Four of these join a saw's cast bed to the two steel pedestals under it, so 1,600 are needed a year.

Take the midpoint between the tab's two bolts as datum. The pedestal's wall is 4 mm steel sheet and its top edge lies 17 mm below the bolts. The bed's wall stands on that edge, with its inner face flush with the pedestal's inner face. Two M8 bolts, 100 mm apart on a level line, come in from outside through 9 mm holes in the bed, and their nuts go on inside.

The inner faces are flat for 64 mm to each side of the datum. Inside the bed, the room ends 15 mm above the bolts.

The bed's weight goes straight into the pedestal's edge. The tab keeps the bed in place when a 200 kg bar is dragged across it: about 600 N with a friction of 0.3, shared by two tabs and acting square to the wall.

Since the weight passes from edge to edge, the tab only locates the bed and holds it down. A flat plate does that. It is laser-cut from 6 mm S235, which welds to the pedestal, and measures 124 x 60 mm.

It lies against the inner faces of both walls. Of its height, 30 mm overlaps the pedestal for the weld, and the rest stands up inside the bed, ending 13 mm above the bolts and 2 mm below the limit.

A side pull of 300 N on one tab acts 17 mm above the pedestal's edge. That is 5.1 N m on a section of 124 x 6 mm, or about 7 N/mm².

The holes are 10 mm for M8. Together with the 9 mm holes in the bed they allow 1.5 mm of error each way, because a tab welded to folded sheet will not sit as exactly as the holes drilled in the casting.

The part in CadQuery (millimetres):

```python
"""Pedestal tab."""

import cadquery as cq

TAB_T = 6
TAB_PITCH = 100

result = (
    cq.Workplane("XY")
    .center(0, -17)
    .rect(124, 60)
    .extrude(TAB_T)
    .center(0, 17)
    .pushPoints([(s * TAB_PITCH / 2, 0) for s in (-1, 1)])
    .circle(10 / 2)
    .cutThruAll()
)
```
